A toy truck's cab wants a sun visor that wraps round the top of its windscreen and runs a little way back along both sides. The flat roof is at Z 152 above the floor; its front edge bows from X 268 at 41 mm off the centre plane to X 279 in the middle, and the cab widens downward from there. Roof and window lining have three common 3.2 mm holes, at X 269.5, Y ±26 and at X 274.5, Y 0, which come out inside the cab at Z 144.9; a child can pull the visor with 90 N, and 50,000 are needed a year.

The visor is an ABS moulding with a straight vertical pull; only the small recessed panel on each side arm needs a slide. A 2 mm band lies on the roof's edge, and from it a skirt of about 2 mm slopes out and down to Z 141.5, reaching X 291 in front.

Three 3 mm pegs go down through roof and window lining and are heat-staked inside, so one operation holds both pieces. Over the 7.1 mm grip they taper to 2.85 mm. If a single peg took the whole 90 N, it would see 90 / 6.4 = 14 MPa.

The ribs are what is left between 32 grooves, 0.9 mm wide at 2.6 mm pitch. They are only about half a millimetre deep, so the skirt keeps most of its thickness, and they run along the pull.

CAD program (build123d, mm):

```python
"""Visor."""

import math
from functools import cache
from build123d import *

TRIM_WALL = 1.6
DRAFT = 0.6
LEAN = math.tan(math.radians(DRAFT))
PEG_D = 3.0
STAKE_D = 4.8
STAKE_H = 1.2
ROOF_Z = 152.0
PANE_TOP_Z = 146.5
VISOR_PEGS = [(269.5, -26.0), (274.5, 0.0), (269.5, 26.0)]  # they pass through roof and windows
VISOR_TOP, VISOR_FOOT = (154.0, [(242, 48.2), (270.5, 44), (283.5, 0)]), (141.5, [(242, 50.4), (278, 45.8), (291, 0)])
VISOR_RIBS, VISOR_RIB_PITCH = 16, 2.6


def side(y):
    """The plane (x, z) on the right side, facing outward."""
    return Plane.XZ.offset(y)


def level(z):
    return Plane.XY.offset(z)


def outline(points, plane=Plane.XY, inset=0.0):
    """A face within a polygon whose corners may be rounded; inset moves all its sides inward."""
    if sum(a[0] * b[1] - a[1] * b[0] for a, b in zip(points, [*points[1:], points[0]])) < 0:
        points = points[::-1]
    corners = [Vector(*p[:2]) for p in points]
    inward = [Vector(0, 0, 1).cross((b - a).normalized()) for a, b in zip(corners, [*corners[1:], corners[0]])]
    turns = list(zip([inward[-1], *inward], inward))
    corners = [p + (m + n) / (1 + m.dot(n)) * inset for p, (m, n) in zip(corners, turns)]
    with BuildSketch() as sketch:
        Polygon(*corners, align=None)
        for p, corner, (m, n) in zip(points, corners, turns):
            if len(p) > 2:
                fillet(sketch.vertices().sort_by_distance(corner)[0], max(p[2] - math.copysign(1, m.cross(n).Z) * inset, 0.2))
    return plane * sketch.face()


def prism(points, plane, depth, draft=0.0, inset=0.0):
    """An outline drawn out from its plane; with draft it narrows on the way."""
    near = outline(points, plane, inset)
    if not draft:
        return Solid.extrude(near, plane.z_dir * depth)
    far = outline(points, plane.offset(depth), inset + abs(depth) * math.tan(math.radians(draft)))
    return Solid.make_loft([near.outer_wire(), far.outer_wire()], ruled=True)


def through(points, plane, inset=0.0, reach=400.0):
    return prism(points, plane.offset(-reach), 2 * reach, inset=inset)


def rect(u0, u1, v0, v1, r=None):
    return [(u, v, r) if r else (u, v) for u, v in ((u0, v0), (u1, v0), (u1, v1), (u0, v1))]


def both_v(half):
    return [*half, *((p[0], -p[1], *p[2:]) for p in half[::-1] if p[1])]


def block(x0, x1, y0, y1, z0, z1):
    return Solid.make_box(abs(x1 - x0), abs(y1 - y0), abs(z1 - z0), Plane((min(x0, x1), min(y0, y1), min(z0, z1))))


def rod(plane, u, v, d, length, draft=0.0):
    """A round peg or hole, d across at the plane; with draft it narrows on the way."""
    at = Plane(plane.from_local_coords((u, v)), z_dir=plane.z_dir * math.copysign(1, length))
    far = d / 2 - abs(length) * math.tan(math.radians(draft))
    return Solid.make_cone(d / 2, far, abs(length), at) if draft else Solid.make_cylinder(d / 2, abs(length), at)


def stake(plane, u, v, grip, room, staked):
    """A peg that reaches grip behind its plane. Staked, it has a head in the room there; as moulded it is plain and longer."""
    if not staked:
        return rod(plane, u, v, PEG_D, -grip - STAKE_H * (STAKE_D / (PEG_D - 2 * grip * LEAN)) ** 2, DRAFT)
    return rod(plane, u, v, PEG_D, -grip - STAKE_H / 2, DRAFT) + (rod(plane.offset(-grip - STAKE_H), u, v, STAKE_D, 2 * STAKE_H) & room)


def pair(shape, plane=Plane.XZ):
    return [shape, shape.mirror(plane)]


@cache
def visor_form(w):
    (z1, top), (z0, foot) = VISOR_TOP, VISOR_FOOT
    plan = lambda z, half: outline(both_v([(half[0][0] - 4 * w, half[0][1] - w), (half[1][0] - 0.7 * w, half[1][1] - w), (half[2][0] - 1.25 * w, 0)]), level(z)).outer_wire()
    return Solid.make_loft([plan(z0, foot), plan(z1, top)], ruled=True)


def visor_ends():
    (z1, top), (z0, _) = VISOR_TOP, VISOR_FOOT
    return through([(200, z0), (top[0][0] + 3.5, z0), (top[0][0] + 0.5, z1), (200, z1)], side(0))


def visor_badge():
    return prism([(250, 146, 0.8), (268, 146), (265, 150.5), (250, 150.5, 0.8)], side(40), 40) - visor_form(0.6)


staked = True

(z1, top), (z0, _) = VISOR_TOP, VISOR_FOOT
with BuildPart() as visor:
    add(visor_form(0))
    ribs = [prism(rect(260, 300, y - 0.45, y + 0.45), level(z0 + 1), z1 - z0, -DRAFT) for y in (VISOR_RIB_PITCH * (k + 0.5) for k in range(-VISOR_RIBS, VISOR_RIBS))]
    add(Compound(ribs).cut(visor_form(0.45)).solids(), mode=Mode.SUBTRACT)
    add(pair(visor_badge()), mode=Mode.SUBTRACT)
    add(visor_form(1.9) & block(200, 300, -60, 60, z0, ROOF_Z), mode=Mode.SUBTRACT)
    add(prism(both_v([(230, top[0][1] - 2.5), (top[1][0] - 9, top[1][1] - 2.5), (top[1][0] - 7, top[1][1] - 10), (top[2][0] - 11, 0)]), level(ROOF_Z - 1), 5, -3), mode=Mode.SUBTRACT)
    add(visor_ends(), mode=Mode.SUBTRACT)
    under = PANE_TOP_Z - TRIM_WALL
    add([stake(level(ROOF_Z), x, y, ROOF_Z - under, block(250, 290, -40, 40, 130, under), staked) for x, y in VISOR_PEGS])

result = visor.part
```
